- Holds a cable and a vacuum tube inside the arm of a load port's door, at two heights, so that the door's movements can't pull at their plugs.
- The lines lie side by side in a duct 16 mm wide and 8 mm deep: the cable, 5.2 mm thick, at the left; the polyurethane tube, 4 mm, at the right.
- Seat: a pocket across the duct, 24.1 mm long, 10.1 mm wide along the lines and 8 mm deep, with corners of 2.5 mm radius.
- A flat strip closes duct and pocket. It has to lie flush on the arm.
- The lines are laid in from the open side, with their ends already fitted.
- The door travels 50 mm back and 370 mm down, 80,000 times a year, close to open wafers.
- 1,200 pieces a year, four in each port.

The pocket already stops the clamp from moving along the duct, and the strip holds it down. So it needs no screws, and none can come loose beside the wafers.

It is split into two like halves, 24 × 10 × 4 mm. One goes under the lines and the other, turned over about its long axis, on top. Together they fill the pocket's 8 mm, and the strip lies flat. The corners have the pocket's 2.5 mm radius.

The grooves are 5 and 4 mm wide, 7.2 mm apart, so both lines stay within the duct. Their centres lie 0.15 mm beyond the parting face. Closed, they are 4.7 and 3.7 mm high: the cable is held firmly, and the tube is squeezed by 0.3 mm, which leaves its bore open.

Acetal is milled easily, and 1,200 small pieces a year don't call for a mould.

The part in FreeCAD (millimetres):

```python
"""Arm clamp."""

import FreeCAD as App
import Part
from FreeCAD import Vector


def both(half, middle=0):
    return (middle - half, middle + half)


TUBE_D = 4
ARM_DUCT_DEEP = 8
DOOR_CABLE = ("9x0.14 robot cable", 5.2)
TUBE = ("PU hose 4x2.5", TUBE_D)
CLAMP_W, CLAMP_R, CLAMP_BITE = 10, 2.5, 0.15  # a split clamp: along its lines, the corners of its seat, and how far the grooves' centres lie beyond the parting face

# Two like halves that grip lines side by side. lanes are the middles of the grooves.
# in a seat across the arm's duct; the strip closes it
length = 24
height = ARM_DUCT_DEEP / 2
lanes = both(3.6)
grooves = tuple(round(d) for _, d in (DOOR_CABLE, TUBE))

half = Part.makeBox(length, CLAMP_W, height, Vector(-length / 2, -CLAMP_W / 2, 0))
corners = [e for e in half.Edges if e.BoundBox.ZLength > height / 2]
half = half.makeFillet(CLAMP_R, corners)

for x, d in zip(lanes, grooves):
    start = Vector(x, -CLAMP_W / 2 - 1, height + CLAMP_BITE)
    half = half.cut(Part.makeCylinder(d / 2, CLAMP_W + 2, start, Vector(0, 1, 0)))

result = half
Part.show(result)
```
